- Bumper across each end of a cargo robot; it meets walls and door frames before the hull does.
- Datum: the robot's centre; x across, y outward to the bumper, in mm.
- Supports: two round arms, 20 in diameter, at x ±112. Their saddles hold the bumper's axis at y 484 and are cut to suit it. An M6 screw enters each arm along y.
- Ends: a soft ribbed plug is pressed into each end of the tube.
- Hull behind: 422 wide; both its corners need cover.
- Turning room: nothing may reach further than 560 from the robot's centre.
- Load: 1,000 N toward the robot at any point, tips included, without lasting bend.
- Outdoors, knocked and scraped.
- 300 a year.

I want the bumper to stand out 58 mm beyond each hull corner. A straight one of that width would reach about 564 mm from the centre and break the turning limit. So I keep 420 mm straight and sweep both ends back by 35°. The tube is then 539 mm wide and reaches 543 mm, at its bends.

The worst load is at a tip, 157 mm outside the arm, where the 6.6 mm screw hole weakens the tube just where it bends most. For 22 × 3 mm tube the section there has 453 mm³, so 157,000/453 = 347 MPa. S355 yields at 355, so it holds, with little in hand; a 2 mm wall would see 440 MPa.

The bends have a radius of 44 mm, twice the diameter, which a plain bender makes without collapsing the wall. The holes go straight through both walls, and powder coat keeps rust off the outside until a scrape goes through it; bare spots must then be painted over. The powder hardly reaches into the bore. The plugs keep rain out of its ends, but some still creeps in at the screw holes, as a flat screw head doesn't seal on a round tube. So the bore must be sprayed with cavity wax before the plugs go in, and the holes and ends wiped clean.

The part in build123d (millimetres):

```python
"""Bumper tube. The origin is the middle of its axis, at y 484 from the robot's centre; y points outward."""

from math import cos, radians, sin, tan
from build123d import *

CLEAR = {3: 3.4, 4: 4.5, 5: 5.5, 6: 6.6, 8: 9}  # ISO 273 clearance holes
ENDS = SIDES = (1, -1)
BUMPER_D = 22
BUMPER_WALL = 3
BUMPER_STRAIGHT, BUMPER_R, BUMPER_BEND, BUMPER_TIP = 420, 44, 35, 34
ARM_X = 112
DOWN = (Align.CENTER, Align.CENTER, Align.MAX)


def facing(end, y):
    """Upright at y, looking toward that end; its y is the height."""
    return Plane((0, y, 0), (-end, 0, 0), (0, end, 0))


def holes(plane, points, diameter, depth):
    """Round holes, sunk from the plane against its z."""
    with Locations(*[plane.location * Pos(*p) for p in points]):
        Cylinder(diameter / 2, depth, align=DOWN, mode=Mode.SUBTRACT)


def bumper_path():
    """The tube's axis: a straight, and two tips that are swept back."""
    corner = BUMPER_R * tan(radians(BUMPER_BEND / 2))
    x, leg = BUMPER_STRAIGHT / 2 + corner, BUMPER_TIP + corner
    tip_x, tip_y = x + leg * cos(radians(BUMPER_BEND)), -leg * sin(radians(BUMPER_BEND))
    with BuildLine() as path:
        FilletPolyline((-tip_x, tip_y), (-x, 0), (x, 0), (tip_x, tip_y), radius=BUMPER_R)
    return path.wire()


path = bumper_path()
with BuildPart() as tube:
    with BuildSketch(Plane(path @ 0, (0, 0, 1), path % 0)):
        Circle(BUMPER_D / 2)
        Circle(BUMPER_D / 2 - BUMPER_WALL, mode=Mode.SUBTRACT)
    sweep(path=path)
    holes(facing(1, BUMPER_D), [(side * ARM_X, 0) for side in SIDES], CLEAR[6], 2 * BUMPER_D)

result = tube.part
```
